A servo reads its own position from a potentiometer under the output gear. We need the small link that joins the two. Heights are from the shoulder of the potentiometer's shaft.

1. The potentiometer ends in a flat blade, 2.6 × 1 mm, z 0 to 2 mm, edges broken at the top.
2. The gear has a round-ended slot, 5 × 3 mm, open downward, from z 0.2 to 2.4 mm, on the same axis and in line with the blade.
3. There must be no lost motion between gear and blade, in either direction; any shows up as hunting at the horn.
4. The only load is the potentiometer's own drag.
5. It is put on the blade from above, then the gear comes down over it, both by hand.
6. Grease may reach it. 60,000 a year.

Zero play from a plain fit would need tolerances no small moulding holds, so I let the plastic deform instead. The body is loose everywhere: 4.9 × 2.9 mm in the slot, with a 2.7 × 1.1 mm window for the blade.

Four ribs of 0.25 mm radius on the outside stand 0.04 mm a side over the slot's width, and four in the window pinch the blade by the same amount. They crush on assembly and take up the play in turning. Set in pairs 1.7 mm apart, they resist turning in both directions.

The outer ribs taper toward the top, where the gear arrives, and the inner ones toward the bottom, where the blade enters. The matching edges are chamfered 0.2 mm.

Acetal is springy, slides well and does not mind grease. The part is injection moulded, 1.8 mm high. That leaves 0.6 mm under the slot's end, so the gate's stub can stay on top without touching anything.

CAD program (OpenSCAD, mm):

```openscad
// Coupler. Keys the potentiometer's blade to the output gear; crush ribs on both leave no lost motion.

$fn = 96;

EDGE_BREAK = 0.1;
KEY_L = 5;
KEY_W = 3;
KEY_PLAY = 0.1;
COUPLER_H = 1.8;  // the coupler leaves room above it for its gate's stub
// ribs that take up the coupler's play
CRUSH_R = 0.25;
CRUSH = 0.04;
CRUSH_PITCH = 1.7;
CRUSH_LEAD = 0.5;
BLADE_W = 2.6;
BLADE_T = 1;
eps = 0.01;

module key() {
    r = (KEY_W - KEY_PLAY) / 2;
    c = 2 * EDGE_BREAK;
    hull()
        for (x = [-1, 1] * (KEY_L - KEY_W) / 2)
            translate([x, 0, 0]) {
                cylinder(r = r, h = COUPLER_H - c);
                translate([0, 0, COUPLER_H - c])
                    cylinder(r1 = r, r2 = r - c, h = c);
            }
}

module block(w, t, z0, z1) {
    translate([-w / 2, -t / 2, z0])
        cube([w, t, z1 - z0]);
}

module blade_slot() {
    w = BLADE_W + KEY_PLAY;
    t = BLADE_T + KEY_PLAY;
    c = 2 * EDGE_BREAK;
    block(w, t, -eps, COUPLER_H + eps);
    hull() {
        block(w, t, -eps, c);
        block(w + 2 * c, t + 2 * c, -eps, 0);
    }
}

// Each rib tapers toward the end that its mate enters by
module rib() {
    cylinder(r = CRUSH_R, h = COUPLER_H - CRUSH_LEAD);
    translate([0, 0, COUPLER_H - CRUSH_LEAD])
        cylinder(r1 = CRUSH_R, r2 = CRUSH_R / 2, h = CRUSH_LEAD / 2);
}

module ribs(across) {
    for (x = [-1, 1] * CRUSH_PITCH / 2, y = [-1, 1] * across / 2)
        translate([x, y, 0])
            rib();
}

union() {
    difference() {
        key();
        blade_slot();
    }
    ribs(KEY_W + 2 * CRUSH - 2 * CRUSH_R);
    translate([0, 0, COUPLER_H])
        mirror([0, 0, 1])
            ribs(BLADE_T - 2 * CRUSH + 2 * CRUSH_R);
}
```
